Design the housing of a small air regulator that hangs under a spray gun, with up to 10 bar coming in. Below the face on which its M28 x 1 bonnet lands, the diaphragm's 26.6 mm rim rests at 11 mm over a 22 mm chamber, a valve seat with an M10 x 1 stud and a 13.5 mm gasket lands at 16.5 mm, the line's axis crosses at 23.5 mm, and the poppet's spring stands at 30.5 mm in a 9 mm bore. The hose nipple has an M12 x 1 stud 7.5 mm long, the gun's stem opposite an R1/8 taper thread, and a G1/8 gauge at right angles to both must read the outlet; 50,000 a year.

Inlet air must reach the valve from below while outlet air surrounds it, all in one pot. A 14 mm tube in the middle holds seat and poppet. Round it lies an open well at outlet pressure, into which the gun's port and the gauge's port break. The inlet crosses the well as a 4.5 mm drilling inside an 8 mm wide bridge.

Well, tube and bridge all draw upward, so one core forms them in an aluminium die-casting, with 2.5° of draft. A380 casts well at this volume. Bores, ledge and threads are machined, since they seal. So are the ends of the arms and of the gauge boss: they stand along the draw without draft, so they are cast with 0.5 mm to spare and faced when their ports are cut.

The pot is 32.5 mm across at the ports and 31.5 mm at the top, which leaves about 1.8 mm outside the M28 thread. Square arms, 18 mm wide, and a 15 mm gauge boss carry the ports 20.5 mm from the centre. The tube's wall of about 2 mm sees only about 2.5 MPa at 10 bar.

The part in FreeCAD (millimetres):

```python
"""Regulator body. Origin: where the line's axis crosses the pot's, 23.5 mm below the bonnet's face; z points up to the bonnet."""

import math

import FreeCAD as App
import Part
from FreeCAD import Vector

M10, M12, M28 = 10, 12, 28
G18 = 9.73  # G1/8 gauge thread, and ISO 7-1 R1/8 at its gauge plane
ARM, ARM_W, REG_D, REG_BASE_D, REG_BASE, REG_TOP, GAUGE_BOSS, GAUGE_BOSS_D = 20.5, 18, 32.5, 26, -9.5, 23.5, 20.5, 15
LEDGE, TUBE_TOP, TUBE_D, WELL_D, WELL_FLOOR, BRIDGE = 12.5, 7, 14, 22, -7, 8
# a mouth is its centre and the direction into the body
HOSE = (Vector(ARM, 0, 0), Vector(-1, 0, 0))
OUTLET = (Vector(-ARM, 0, 0), Vector(1, 0, 0))
GAUGE = (Vector(0, -GAUGE_BOSS, 0), Vector(0, 1, 0))
# each hole is its mouth and its (diameter, depth) steps
REG_BORE = [(M28, 9.5), (27, REG_TOP - LEDGE), (WELL_D, REG_TOP - TUBE_TOP)]
REG_HOLES = {
    "poppet bore": ((Vector(0, 0, TUBE_TOP), Vector(0, 0, -1)), [(M10, 6.5), (9, TUBE_TOP - WELL_FLOOR)]),
    "hose port": (HOSE, [(M12, 8.5), (11, 10)]),
    "inlet passage": ((Vector(ARM, 0, -2), Vector(-1, 0, 0)), [(4.5, 18)]),
    "outlet port": (OUTLET, [(G18, 9), (8.8, 11.5)]),  # Rp1/8
    "gauge port": (GAUGE, [(G18, 9.5), (8.8, 12.5)]),
}


def hole(body, mouth, steps):
    """Cuts a hole, given as its mouth and its steps."""
    for d, depth in steps:
        body = body.cut(Part.makeCylinder(d / 2, depth, *mouth))
    return body


def well_outline(r, z):
    """The well's outline at height z, where its corners have radius r. The corners' centres are the same at every height."""
    y = BRIDGE / 2 + 1.2
    r_in = TUBE_D / 2 + 1.2
    r_out = WELL_D / 2 - 0.3 - 1.2
    t_in = math.asin(y / r_in)
    t_out = math.asin(y / r_out)
    down = -math.pi / 2

    # one end of the well, from the tube to the outer wall
    end = []
    for x, angles in [
        (r_in * math.cos(t_in), (t_in - math.pi, (t_in - math.pi + down) / 2, down)),
        (r_out * math.cos(t_out), (down, (down + t_out) / 2, t_out)),
    ]:
        end += [(x + r * math.cos(t), y + r * math.sin(t)) for t in angles]
    a = [Vector(u, v, z) for u, v in end]
    b = [Vector(u, -v, z) for u, v in end]

    curves = [
        Part.Arc(a[5], Vector(-r_out - r, 0, z), b[5]),
        Part.Arc(b[5], b[4], b[3]),
        Part.LineSegment(b[3], b[2]),
        Part.Arc(b[2], b[1], b[0]),
        Part.Arc(b[0], Vector(r - r_in, 0, z), a[0]),
        Part.Arc(a[0], a[1], a[2]),
        Part.LineSegment(a[2], a[3]),
        Part.Arc(a[3], a[4], a[5]),
    ]
    return Part.Wire([c.toShape() for c in curves])


def make_regulator_casting():
    """The body before its bores are cut. The die's core also opens the bore above the well, which is still solid here. The ends of the arms and of the gauge boss are drawn as faced, without their 0.5 mm to spare."""
    profile = [
        (0, REG_BASE),
        (REG_BASE_D / 2 - 1, REG_BASE),
        (REG_BASE_D / 2, REG_BASE + 1),
        (REG_D / 2 - 0.5, -2.5),
        (REG_D / 2, 0),
        (REG_D / 2 - 0.5, REG_TOP),
        (0, REG_TOP),
        (0, REG_BASE),
    ]
    profile = Part.Face(Part.makePolygon([Vector(x, 0, z) for x, z in profile]))
    body = profile.revolve(Vector(0, 0, 0), Vector(0, 0, 1), 360)

    # the arms, drafted from the parting at z = 0
    w = ARM_W / 2
    section = [(w, 0), (w - 0.3, w), (0.3 - w, w), (-w, 0), (0.3 - w, -w), (w - 0.3, -w), (w, 0)]
    section = Part.Face(Part.makePolygon([Vector(-ARM, y, z) for y, z in section]))
    arms = section.extrude(Vector(2 * ARM, 0, 0))
    corners = [e for e in arms.Edges if e.Length > 1.5 * ARM and abs(e.CenterOfMass.z) > w / 2]
    arms = arms.makeFillet(3, corners)
    boss = Part.makeCylinder(GAUGE_BOSS_D / 2, 9, *GAUGE)

    # the gate's pad
    pad = Part.makeBox(7, 3, 2.5, Vector(-3.5, REG_D / 2 + 0.2 - 3, 0))
    body = body.fuse(arms).fuse(boss).fuse(pad)

    # the outlet well round the poppet's tube, open but for the inlet's bridge
    draft = (TUBE_TOP - WELL_FLOOR) * math.tan(math.radians(2.5))
    well = Part.makeLoft([well_outline(1.2 - draft, WELL_FLOOR), well_outline(1.2, TUBE_TOP)], True, True)
    return body.cut(well)


body = make_regulator_casting()
body = hole(body, (Vector(0, 0, REG_TOP), Vector(0, 0, -1)), REG_BORE)
for mouth, steps in REG_HOLES.values():
    body = hole(body, mouth, steps)

result = body.removeSplitter()
Part.show(result)
```
